Middle reduction gear of a micro servo, 200,000 a year. Heights in mm from the servo's base.
- Axle: hardened steel shaft, 1.6 diameter, on which it turns freely.
- Below: a flat pad, 2.4 in outer radius, at 19.45.
- Above: the output gear's hub, 4.0 across, at 22.65. When someone presses the steering arm on, 50 N comes down through this gear to the pad.
- Input, 6.75 away: nylon pinion, 10 teeth, module 0.3, 25°, 0.58 thick, tip radius 1.9, from 19.1 to 20.85; a wheel under it ends at 19.1. Reduction 3.5:1.
- Output, on that same axis: steel wheel, 30 teeth, module 0.35, 25°, 0.19 thick, tip radius 5.34, from 20.9 to 22.35. Reduction 3.33:1.
- Side walls stand 5.6 from the axle.
- 28 mN m at stall, 1,030 rpm, in grease.

This gear is also a thrust washer, so it fills the height between pad and hub: 3.1 mm, with 0.05 mm of play at each end. Under 50 N the pinion's core, between its 1.34 mm root radius and the bore, sees about 14 MPa.

Acetal slides well on steel and differs from both mates, nylon and steel. Moulding makes the 35-tooth wheel and 9-tooth pinion in one shot.

The pinion carries 28 mN m / 1.43 mm = 20 N. Its steel mate has thin teeth, which leaves room for acetal teeth 0.80 mm thick.

The wheel is 1.0 mm thick, from 19.5 to 20.5, with 0.4 mm to the wheels below and above. Its tip radius of 5.42 mm clears the walls by 0.18. The bore is 1.64 mm. Three gates are sunk 0.3 mm, outside the pad, so their stubs cannot rub.

CAD program (build123d, mm):

```python
"""Second gear. Z = 0 is the wheel's underside, 19.5 above the servo's base; the pinion points up."""

from collections import namedtuple
from math import acos, cos, degrees, hypot, radians, sin, tan
from build123d import *

BORE_PLAY = 0.04
END_PLAY = 0.05  # at each thrust face, so 0.15 in a stack of gears
PIN_BOSS_TOP = 18.55
Gear = namedtuple("Gear", "module teeth pressure thickness tip_r root_r blend", defaults=[0])
SECOND_WHEEL = Gear(0.3, 35, 25, 0.31, 5.42, 4.79, 0.11)
SECOND_PINION = Gear(0.35, 9, 25, 0.8, 2.08, 1.34)
FIRST_FACE = 0.8
SECOND_FACE = 1.0
THIRD_FACE = 1.45
WHEEL_GAP, OUTPUT_GAP = 0.4, 0.3  # 0.1 of each is left with all float and tilt taken up
BOSS_RECESS_D, BOSS_RECESS_DEPTH = 2.8, 0.3  # the pin's boss reaches into the first wheel
FIRST_Z = PIN_BOSS_TOP + END_PLAY - BOSS_RECESS_DEPTH  # underside of each wheel
SECOND_Z = FIRST_Z + FIRST_FACE + WHEEL_GAP
THIRD_Z = SECOND_Z + SECOND_FACE + WHEEL_GAP
OUTPUT_Z = THIRD_Z + THIRD_FACE + OUTPUT_GAP
GATES, GATE_R, GATE_WELL_D, GATE_SINK = 3, 3.4, 1.5, 0.3  # each gate's stub stays in a well under the wheel
BORE_LEAD = 0.15
POT_SHAFT_D = 1.6
CENTRED_UP = (Align.CENTER, Align.CENTER, Align.MIN)


def level(z):
    return Plane.XY.offset(z)


def polar(radius, angle):
    return radius * cos(radians(angle)), radius * sin(radians(angle))


def gear_outline(gear, z, tooth_at=None, gap_at=None):
    """Involute teeth with rounded roots; a tooth or a gap points along the angle given."""
    pressure, half_pitch = radians(gear.pressure), 180 / gear.teeth
    base = gear.module * gear.teeth / 2 * cos(pressure)
    root, tip = gear.root_r, gear.tip_r
    foot = root + 0.25 * gear.module

    def half_tooth(radius):
        roll = acos(min(1, base / radius))
        return degrees(gear.thickness / (gear.module * gear.teeth) + tan(pressure) - pressure - tan(roll) + roll)

    radii = [foot + (tip - foot) * k / 4 for k in range(5)]
    first = gap_at + half_pitch if tooth_at is None else tooth_at
    with BuildSketch(level(z)) as outline:
        with BuildLine():
            for middle in (first + 2 * half_pitch * k for k in range(gear.teeth)):
                rising, falling = ([polar(r, middle + side * half_tooth(r)) for r in radii] for side in (-1, 1))
                Spline(rising)
                Line(rising[-1], falling[-1])
                Spline(falling)
                ThreePointArc(falling[0], polar(root, middle + half_pitch), polar(foot, middle + 2 * half_pitch - half_tooth(foot)))
        make_face()
        if gear.blend:
            fillet(vertices().filter_by(lambda v: abs(hypot(v.X, v.Y) - foot) < 0.001), gear.blend)
    return outline.sketch


def lead_in(x, y, z, diameter, size, way):
    """The cone that chamfers a hole's mouth at height z; way is +1 if the mouth looks up."""
    mouth = Plane((x, y, z - way * size), z_dir=(0, 0, way))
    return Solid.make_cone(diameter / 2, diameter / 2 + size, size, mouth)


wheel = SECOND_WHEEL
face = SECOND_FACE
wheel_gap_at = 180
pinion = SECOND_PINION
height = OUTPUT_Z - END_PLAY - SECOND_Z
pinion_tooth_at = 180
bore = POT_SHAFT_D + BORE_PLAY
recess = 0.0

with BuildPart() as gear:
    extrude(gear_outline(wheel, 0, gap_at=wheel_gap_at), face, dir=(0, 0, 1))
    extrude(gear_outline(pinion, face, tooth_at=pinion_tooth_at), height - face, dir=(0, 0, 1))
    Cylinder(bore / 2, height, align=CENTRED_UP, mode=Mode.SUBTRACT)
    if recess:
        Cylinder(BOSS_RECESS_D / 2, recess, align=CENTRED_UP, mode=Mode.SUBTRACT)
    add(lead_in(0, 0, recess, bore, BORE_LEAD, -1), mode=Mode.SUBTRACT)
    with PolarLocations(GATE_R, GATES):
        Cone(GATE_WELL_D / 2, GATE_WELL_D / 2 - GATE_SINK / 2, GATE_SINK, align=CENTRED_UP, mode=Mode.SUBTRACT)

result = gear.part
```
